This removable lid closes the cabinet side of a door-mounted air conditioner, passes its air and keeps out a 12 mm finger; 2,000 are needed a year. From the middle of the 446 x 746 mm case's lower edge, M4 nuts lie at x ±215.5, z 147.5, 337.5, 527.5 and 717.5; x 0 and ±197.5, z 14.5; and (0, 738.5), (49, 531), (49, 657) and (201, 550). Behind it are a fan's inlet ring at (-86.5, 624.5), with four holes on 158 mm and 1.75 mm to the impeller; the evaporator, 340 x 189 at (17, 323.5); a 57 x 42 display at (129.5, 654), on posts 70 x 34 apart; a 121 x 63.5 terminal recess at (129.5, 535.75); an earth stud at (164, 588.5); and the flange, 17 mm behind the face, while site cables tie on at (±190, 462) and foam pushes with 840 N, round the edge and in a cross bar at z 223 to 234. Just under that bar a rail, 25 mm deep, is spot-welded to the lid's back at z 204 to 218.

The lid has to pass air, locate a fan ring and hold down a foam seal. I make it of 1 mm galvanised steel DX51D, punched on a turret, folded and powder coated. One 9.5 mm square tool punches all 503 grille holes at 12 mm pitch, and a 12 mm finger can't enter them. The evaporator's grille has 406, the fan's 97. The left column of the evaporator's, 14 holes, lies beside the coil over a strip of foam and passes no air.

The 15 mm rim stiffens the edge, ends 2 mm before the flange and leaves the case 0.5 mm a side. Three slots 4.4 mm wide, two upright and one level, place the lid on its screws. The ring's four holes are also 4.4 mm, so that play doesn't use up the 1.75 mm gap. The other twelve screw holes are 5 mm.

Twelve screws lie along the seal's edge, so each holds 840 / 12 = 70 N on average. The cross bar has no screws: there the welded rail keeps the lid from bowing off the foam. Two lanced bridges, 4 mm wide and 2.8 mm high, take the cable ties without extra parts.

CAD program (build123d, mm):

```python
"""Cover.

The constants give places in the machine: x from the middle, y back from the lid's outer face, z up from 20 mm under the case's lower edge.
The finished part has its origin in the middle of its outer face, with x to the right, y down and z into the case.
"""

import math
from build123d import *

T = 1  # panels; every inside bend radius is one thickness
T_HEAVY = 1.5  # base, flange angles, fan brackets
SEAM = 0.5  # between neighbouring edges
CORNER_GAP = 0.3
TAB_HOLE = 11  # holes of a bolted flange, from the outside of its bend
M4_WIDE = 5  # clearance where the holes lie across bends
M4_CLOSE_COATED = 4.4
PILOT_SLOT = 6
STANDOFF_D = 4.2
STUD_D = 4
CASE_W, CASE_H = 446, 746
FLANGE = 20  # both legs of the mounting angles
SIDE = CASE_W / 2
BOTTOM = FLANGE
TOP = BOTTOM + CASE_H
MID = (BOTTOM + TOP) / 2
BACK = 164.5
LIP = 15
LIP_X = SIDE - LIP / 2
ANGLE_SCREW_Y = 25
ANGLE_SCREWS_Z = (-345, -115, 115, 345)
ANGLE_SCREWS_X = (-165, -55, 55, 165)
COVER_W, COVER_H = CASE_W + 2 * (SEAM + T), CASE_H + 2 * (SEAM + T)
COVER_DEPTH = 15
COVER_SCREWS_Z = [167.5 + 190 * k for k in range(4)]
COVER_SCREWS_X, COVER_SCREW_LOW = (-197.5, 0, 197.5), 34.5
MESH, MESH_PITCH = 9.5, 12  # square holes of all grilles
RETURN_ROWS = (5, 7, 9, 11, 11, 11, 11, 11, 9, 7, 5)
SUPPLY_AT, SUPPLY_COUNT = (9, 339), (29, 14)
BRIDGE_X, BRIDGE_Z = 190, 482  # lanced bridges for tying the site's cables
BRIDGE_L, BRIDGE_W, BRIDGE_H = 16, 4, 2.8
WARNING_LABELS_AT = [(-5.5, 644), (164, 608.5)]
WALL_Y = 90  # the partition's cabinet-side face
BULKHEAD_TOP = 262
BACK_SCREWS_Z = (285, 511, 737)
INNER_FAN_AT = (-86.5, 644.5)
RING_CIRCLE = 158
COIL_X, COIL_L = -153, 340
EVAPORATOR_SCREWS_Z = (445, 461)
BOX_X, BOX_W = 129.5, 121  # its side walls are the cheeks of the terminal recess
BOX_Z = (480, 745)
BOX_LEFT, BOX_RIGHT = BOX_X - BOX_W / 2, BOX_X + BOX_W / 2
BOX_SCREWS = [(49, 677), (49, 551), (201, 570)]
RECESS_TOP, RECESS_LOW, RECESS_DEPTH = 587.5, 524, 14  # its lower side is a ramp of 45 degrees
RECESS_SCREWS_Z = (551, 575)
CONTROL_BOARD_Z = 667
CONTROL_HOLES = (98, 100)
EARTH_ON_WALL = [(178, 585), (128, 578)]
EARTH_ON_FLOOR = [(172, 32), (130, 32)]
BOND_ON_BOX, BOND_ON_COVER = (46, 600), WARNING_LABELS_AT[1]  # the studs of the cover's earth lead; a label lies over the second
DISPLAY_Z = 674
DISPLAY_CUTOUT = (57, 42)
DISPLAY_HOLES = (70, 34)
LEFT, RIGHT, FORE, AFT, DOWN, UP = (-1, 0, 0), (1, 0, 0), (0, -1, 0), (0, 1, 0), (0, 0, -1), (0, 0, 1)


def at(x, y, z, way=UP):
    """A place whose own z points that way."""
    return Location(Plane((x, y, z), x_dir=AFT if way[0] else RIGHT, z_dir=way))


def corners(centre, wide, high):
    return [(centre[0] + i * wide / 2, centre[1] + k * high / 2) for i in (-1, 1) for k in (-1, 1)]


def on_circle(centre, d):
    """Four holes on a bolt circle, at 45 degrees."""
    return corners(centre, d / math.sqrt(2), d / math.sqrt(2))


DISPLAY = at(BOX_X, 0, DISPLAY_Z, FORE)
SCREWS = {
    "cover left": [at(-LIP_X, 0, z, FORE) for z in COVER_SCREWS_Z],
    "cover right": [at(LIP_X, 0, z, FORE) for z in COVER_SCREWS_Z],
    "cover top": [at(0, 0, TOP - LIP / 2, FORE)],
    "cover base": [at(x, 0, COVER_SCREW_LOW, FORE) for x in COVER_SCREWS_X],
    "cover box": [at(x, 0, z, FORE) for x, z in BOX_SCREWS],
    "cover ring": [at(x, 0, z, FORE) for x, z in on_circle(INNER_FAN_AT, RING_CIRCLE)],
    "angle left": [at(-SIDE - T_HEAVY, ANGLE_SCREW_Y, MID + z, LEFT) for z in ANGLE_SCREWS_Z],
    "angle right": [at(SIDE + T_HEAVY, ANGLE_SCREW_Y, MID + z, RIGHT) for z in ANGLE_SCREWS_Z],
    "angle top": [at(x, ANGLE_SCREW_Y, TOP + T_HEAVY) for x in ANGLE_SCREWS_X],
    "angle base": [at(x, ANGLE_SCREW_Y, BOTTOM - T_HEAVY, DOWN) for x in ANGLE_SCREWS_X],
    "back left": [at(-LIP_X, BACK + T, z, AFT) for z in BACK_SCREWS_Z],
    "back right": [at(LIP_X, BACK + T, z, AFT) for z in BACK_SCREWS_Z],
    "back top": [at(0, BACK + T, TOP - LIP / 2, AFT)],
    "back bulkhead": [at(0, BACK + T, BULKHEAD_TOP + LIP / 2, AFT)],
    "evaporator": [at(x, WALL_Y - T, z, FORE) for x in (COIL_X - T + TAB_HOLE, COIL_X + COIL_L + T - TAB_HOLE) for z in EVAPORATOR_SCREWS_Z],
    "recess": [at(x, RECESS_DEPTH + TAB_HOLE, z, way) for x, way in ((BOX_LEFT - T, LEFT), (BOX_RIGHT + T, RIGHT)) for z in RECESS_SCREWS_Z],
}
COVER_PILOTS = [(SCREWS["cover top"][0], 90), (SCREWS["cover base"][1], 90), (SCREWS["cover left"][-1], 0)]


def screws(word):
    return [place for key, places in SCREWS.items() if word in key.split() for place in places]


EARTH_STUDS = {
    "wall": [at(x, WALL_Y, z, FORE) for x, z in EARTH_ON_WALL],
    "floor": [at(x, y, BOX_Z[0]) for x, y in EARTH_ON_FLOOR],
    "cheek": [at(BOX_LEFT - T, *BOND_ON_BOX, RIGHT)],
    "cover": [at(BOND_ON_COVER[0], 0, BOND_ON_COVER[1], AFT)],
}
STANDOFFS = {
    "Cover": [DISPLAY * Pos(x, y) * Rot(180, 0, 0) for x, y in corners((0, 0), *DISPLAY_HOLES)],
    "Electrical box": [at(x, WALL_Y, z, FORE) for x, z in corners((BOX_X, CONTROL_BOARD_Z), *CONTROL_HOLES)],
}


def fold(plane, points, length, t=T):
    """A strip folded along these corners of one of its faces, with the metal on the left, length wide about the plane."""
    path = [Vector(*p) for p in points]
    ways = [(b - a).normalized() for a, b in zip(path, path[1:])]
    lefts = [Vector(-way.Y, way.X) for way in ways]
    other = [p + (a + b) * (t / (1 + a.dot(b))) for p, a, b in zip(path, lefts[:1] + lefts, lefts + lefts[-1:])]
    with BuildSketch(plane, mode=Mode.PRIVATE) as section:
        Polygon(*path, *other[::-1], align=None)
        for k in range(1, len(path) - 1):
            inside, outside = (other[k], path[k]) if ways[k - 1].cross(ways[k]).Z > 0 else (path[k], other[k])
            fillet(section.vertices().sort_by_distance(inside)[0], t)
            fillet(section.vertices().sort_by_distance(outside)[0], 2 * t)
    extrude(section.sketch, amount=length / 2, both=True)


def block(xs, ys, zs, mode=Mode.ADD):
    """A box between these limits."""
    with Locations((min(xs), min(ys), min(zs))):
        Box(*[abs(b - a) for a, b in (xs, ys, zs)], align=Align.MIN, mode=mode)


def pierce(places, d, reach=5):
    with Locations(*places):
        Cylinder(d / 2, 2 * reach, mode=Mode.SUBTRACT)


def pilot_slots(places, wide, reach=5):
    """Short slots, each along its place's own x."""
    with BuildSketch(*places, mode=Mode.PRIVATE) as slots:
        SlotOverall(PILOT_SLOT, wide)
    extrude(slots.sketch, amount=reach, both=True, mode=Mode.SUBTRACT)


def pan(wide, high, deep, lip=0):
    """A folded pan with closed corners, its underside on z = 0; lip turns the rim of its left and right wall inward."""
    for plane, span, length, inward in ((Plane.XZ, wide, high, lip), (Plane.YZ, high, wide, 0)):
        half = span / 2
        walls = [(-half, deep), (-half, 0), (half, 0), (half, deep)]
        fold(plane, [(inward - half, deep), *walls, (half - inward, deep)] if inward else walls, length - 4 * T - 2 * SEAM)
    bend = 2 * T + SEAM
    for x, y in corners((0, 0), wide, high):
        i, k = math.copysign(1, x), math.copysign(1, y)
        block((x, x - i * T), (0, y - k * (T + CORNER_GAP)), (bend, deep - bend if lip else deep))
        block((0, x), (y, y - k * T), (bend, deep))


def local(home, places):
    """Places of the machine, as a piece that lies at home sees them."""
    return [home.inverse() * place for place in places]


COVER = at(0, 0, MID, AFT)  # its own y points down


def on_cover(x, z):
    return x, MID - z


def mesh_cells(centre, rows):
    """The middles of a grille's holes, from the number of holes in each row."""
    return [(centre[0] + (i - (count - 1) / 2) * MESH_PITCH, centre[1] + (k - (len(rows) - 1) / 2) * MESH_PITCH) for k, count in enumerate(rows) for i in range(count)]


SUPPLY_CELLS = mesh_cells(SUPPLY_AT, [SUPPLY_COUNT[0]] * SUPPLY_COUNT[1])
RETURN_CELLS = mesh_cells(INNER_FAN_AT, RETURN_ROWS)


def perforate(cells):
    punch = Box(MESH, MESH, 4 * T, mode=Mode.PRIVATE)
    with Locations(*cells):
        add(punch, mode=Mode.SUBTRACT, clean=False)


def cover_pan():
    with BuildPart() as plain:
        pan(COVER_W, COVER_H, COVER_DEPTH)
        locating = SCREWS["cover ring"] + [place for place, _ in COVER_PILOTS]
        pierce(local(COVER, [place for place in screws("cover") if place not in locating]), M4_WIDE)
        pierce(local(COVER, SCREWS["cover ring"]), M4_CLOSE_COATED)
        pierce(local(COVER, STANDOFFS["Cover"]), STANDOFF_D)
        pierce(local(COVER, EARTH_STUDS["cover"]), STUD_D)
        with Locations(on_cover(BOX_X, DISPLAY_Z)):
            Box(*DISPLAY_CUTOUT, 4 * T, mode=Mode.SUBTRACT)
        with Locations(on_cover(BOX_X, (RECESS_TOP + RECESS_LOW) / 2)):
            Box(BOX_W, RECESS_TOP - RECESS_LOW, 4 * T, mode=Mode.SUBTRACT)
    return plain.part


plain = cover_pan()
with BuildPart() as cover:
    add(plain)
    pilot_slots(local(COVER, [place * Rot(0, 0, angle) for place, angle in COVER_PILOTS]), M4_CLOSE_COATED)
    for lift, mode in ((0, Mode.ADD), (T, Mode.SUBTRACT)):  # tie bridges
        with BuildSketch(Plane.XZ.offset(BRIDGE_Z - MID)):
            with Locations((-BRIDGE_X, lift), (BRIDGE_X, lift)):
                Trapezoid(BRIDGE_L, BRIDGE_H, 45, rotation=180, align=(Align.CENTER, Align.MIN))
        extrude(amount=BRIDGE_W / 2, both=True, mode=mode)
    perforate([on_cover(*cell) for cell in SUPPLY_CELLS + RETURN_CELLS])

result = cover.part
```
